Thirty times a year we need a hollow shaft that supports one side of a tilting head, turns an encoder and houses a slip ring. The head's cables pass through it. Radial load 320 N; no drive torque; wobble within 5 arc seconds.

Datum: end face of the head's arm, z outward.

The arm offers a 50 mm bore, 7 deep, with a 44 mm cable way behind it, eight M8 on 86 mm (first at 22.5°) and a 6 mm dowel on that circle at −45°. The fixed upright starts at z 16; its bore passes 116 mm during assembly. A bearing pair of 60 mm bore sits from z 23 to 59, its inner ring abutting at 70 mm. Next comes the encoder hub, 56 mm bore, to z 87, with a key 8 x 7 x 25. An M55 x 2 locknut and tab washer, 12.5 mm together with an 8 mm tab, hold the stack.

The slip ring is a capsule of 32 x 96 mm, with a 34 mm pilot 4 mm long and a 52 mm flange on four M3, first at 22.5°, 43 mm circle.

The capsule sets the bore: 33 mm, widened to 34 mm for 5 mm at the mouth to centre it. The shaft ends at z 102, just past the nut, so the 96 mm capsule stops at z 6 and its leads go straight on into the arm.

What remains is still ample. With 320 N acting 41 mm from the arm, bending stress is below 1 MPa. I turn it from quenched and tempered 42CrMo4 and grind the pilot, flange face, shoulder and seats together, for the sake of wobble.

The 104 mm flange passes the upright's bore, and at 14 mm thick stays 2 mm off the upright. Its pilot is 50.02 mm, tight in the arm.

One slot, 8 mm wide and 4 mm deep, serves both the key and the washer's tab, and runs out at the end. It starts at z 61, so the key ends 1 mm before the washer and the nut always clamps the hub. About 7 mm of wall remains under the slot.

CAD program (FreeCAD, mm):

```python
"""Idle trunnion."""

from math import cos, radians, sin
import FreeCAD as App
import Part
from FreeCAD import Vector

PITCH = {2: 0.4, 3: 0.5, 4: 0.7, 5: 0.8, 6: 1, 8: 1.25, 12: 1.75}
CLEARANCE = {3: 3.4, 4: 4.5, 5: 5.5, 6: 6.6, 8: 9}
COUNTERBORE = {3: 6, 4: 7.5, 5: 10, 6: 11, 8: 14}
LEAD = 0.5  # lead-in chamfer
GROUND_PLAY = 0.02
OCTAGON = 22.5  # start of the rings of eight screws
BEARING_D = 60
BEARING_B = 18
JOURNAL_D = BEARING_D + 0.01  # k5
ABUT_D = 70
HUB_SEAT_D = 56
SHAFT_PILOT_D = 50
HUB_SEAT = HUB_SEAT_D - GROUND_PLAY
TRUNNION_PILOT = SHAFT_PILOT_D + 0.02
NUT_D = 55
NUT_B = 11
WASHER_T = 1.5
RELIEF_W, RELIEF_D, WHEEL_RELIEF, PILOT_RELIEF = 4, 52, 3, 1.5
KEY_H = 10
TAB_SLOT_W, TAB_SLOT_DEEP = 8, 4  # takes the washer's tab, and runs on under an encoder hub for its key
ENCODER_KEY_L = 25
ENCODER_KEY_ROOM = 1  # between the key's end and the tab washer
DOWEL_D = 6
ARM_END = 154
TRUNNION_FLANGE_D, TRUNNION_FLANGE_T, TRUNNION_PCD, TRUNNION_PILOT_T = 104, 14, 86, 6
DRIVE_BEARINGS, FLOAT = 176, 1
IDLE_BEARINGS = DRIVE_BEARINGS + FLOAT
ENCODER_HUB_L = 28
TILT_CAPSULE_D = 32  # a slip ring that lies in its shaft's bore
SLIP_PCD = 43
SHAFT_MOUTH, SHAFT_MOUTH_T = 1, 5  # so much wider than the bore; centres the slip ring


def tapped(size, face, spots, depth):
    return face, spots, [(size, depth), (size - PITCH[size], drilled_depth(size, depth))]


def screwed(size, face, spots, depth, sink):
    """Clearance holes, counterbored by sink."""
    return face, spots, [(CLEARANCE[size], depth + 0.5), (COUNTERBORE[size], sink)]


def reamed(size, face, spots, depth):
    return face, spots, [(size, depth + 0.5)]


def drilled_depth(size, depth):
    """A blind hole is drilled on past its thread."""
    return depth + 2.5 * PITCH[size]


def drill(part, table):
    """Sinks a table of holes into the part."""
    for face, spots, steps in table.values():
        for d, depth in steps:
            part = part.cut(Part.makeCompound([Part.makeCylinder(d / 2, depth, Vector(x, y, face - depth)) for x, y in spots]))
    return part


def polar(r, angle):
    return r * cos(radians(angle)), r * sin(radians(angle))


def ring(pcd, count, start=0):
    return [polar(pcd / 2, start + 360 * k / count) for k in range(count)]


def half_section(turned):
    """A turned piece is (outside, inside): two lists of (diameter, z, corner) with z rising. corner is a chamfer."""
    rows = [(Vector(p[0] / 2, 0, p[1]), p[2] if len(p) > 2 else 0) for p in (*turned[0], *reversed(turned[1]))]
    points = []
    for k, (at, corner) in enumerate(rows):
        if corner:
            for step in (-1, 1):
                way = (rows[(k + step) % len(rows)][0] - at).normalize()
                points.append(at + way * corner)
        else:
            points.append(at)
    return Part.Face(Part.makePolygon(points + points[:1]))


def shaft_outside(pilot, pilot_t, flange_d, flange_t, shoulder, bearings, nut, end):
    """Pilot, flange, bearing journal, hub seat and locknut thread; z = 0 is the flange's face."""
    return [(pilot, -pilot_t, LEAD), (pilot, -PILOT_RELIEF), (pilot - 1, -PILOT_RELIEF), (pilot - 1, 0), (flange_d, 0, LEAD), (flange_d, flange_t, LEAD), (ABUT_D, flange_t), (ABUT_D, shoulder),
            (BEARING_D - 1, shoulder), (BEARING_D - 1, shoulder + WHEEL_RELIEF), (JOURNAL_D, shoulder + WHEEL_RELIEF), (JOURNAL_D, shoulder + bearings - 1, LEAD),
            (HUB_SEAT, shoulder + bearings - 1), (HUB_SEAT, nut - 1 - RELIEF_W), (RELIEF_D, nut - 1 - RELIEF_W), (RELIEF_D, nut - 1), (NUT_D, nut - 1), (NUT_D, end, 1.3)]


def shaft_mouth(bore, end):
    return [(bore, end - SHAFT_MOUTH_T), (bore + SHAFT_MOUTH, end - SHAFT_MOUTH_T), (bore + SHAFT_MOUTH, end, LEAD)]


IDLE_NUT = IDLE_BEARINGS + 2 * BEARING_B + ENCODER_HUB_L
THREAD_L, IDLE_BORE = WASHER_T + NUT_B + 2.5, TILT_CAPSULE_D + 1
IDLE_END = IDLE_NUT + THREAD_L
IDLE_L = IDLE_END - ARM_END
TRUNNION_FLANGE = (TRUNNION_PILOT, TRUNNION_PILOT_T, TRUNNION_FLANGE_D, TRUNNION_FLANGE_T)
IDLE_TRUNNION = (shaft_outside(*TRUNNION_FLANGE, IDLE_BEARINGS - ARM_END, 2 * BEARING_B, IDLE_NUT - ARM_END, IDLE_L),
                 [(IDLE_BORE, -TRUNNION_PILOT_T, 1), *shaft_mouth(IDLE_BORE, IDLE_L)])
IDLE_TAB_SLOT = IDLE_NUT - ARM_END - ENCODER_KEY_L - ENCODER_KEY_ROOM
SLIP_SCREWS = ring(SLIP_PCD, 4, OCTAGON)
TRUNNION_SCREWS, TRUNNION_DOWEL = ring(TRUNNION_PCD, 8, OCTAGON), [polar(TRUNNION_PCD / 2, -45)]
IDLE_TRUNNION_HOLES = {
    "flange": screwed(8, TRUNNION_FLANGE_T, TRUNNION_SCREWS, TRUNNION_FLANGE_T, 8),
    "dowel": reamed(DOWEL_D, TRUNNION_FLANGE_T, TRUNNION_DOWEL, TRUNNION_FLANGE_T),
    "slip ring": tapped(3, IDLE_L, SLIP_SCREWS, 8),
}


def tab_slot(z, end):
    """Round at z, and open at the shaft's end."""
    x, r = HUB_SEAT_D / 2 - TAB_SLOT_DEEP, TAB_SLOT_W / 2
    a, b = Vector(x, r, z + r), Vector(x, -r, z + r)
    c, d = Vector(x, -r, end + r), Vector(x, r, end + r)
    outline = Part.Wire([
        Part.Arc(a, Vector(x, 0, z), b).toShape(),
        Part.LineSegment(b, c).toShape(),
        Part.LineSegment(c, d).toShape(),
        Part.LineSegment(d, a).toShape(),
    ])
    return Part.Face(outline).extrude(Vector(KEY_H, 0, 0))


shaft = half_section(IDLE_TRUNNION).revolve(Vector(0, 0, 0), Vector(0, 0, 1), 360)
shaft = shaft.cut(tab_slot(IDLE_TAB_SLOT, IDLE_L))
shaft = drill(shaft, IDLE_TRUNNION_HOLES)

result = shaft.removeSplitter()
Part.show(result)
```
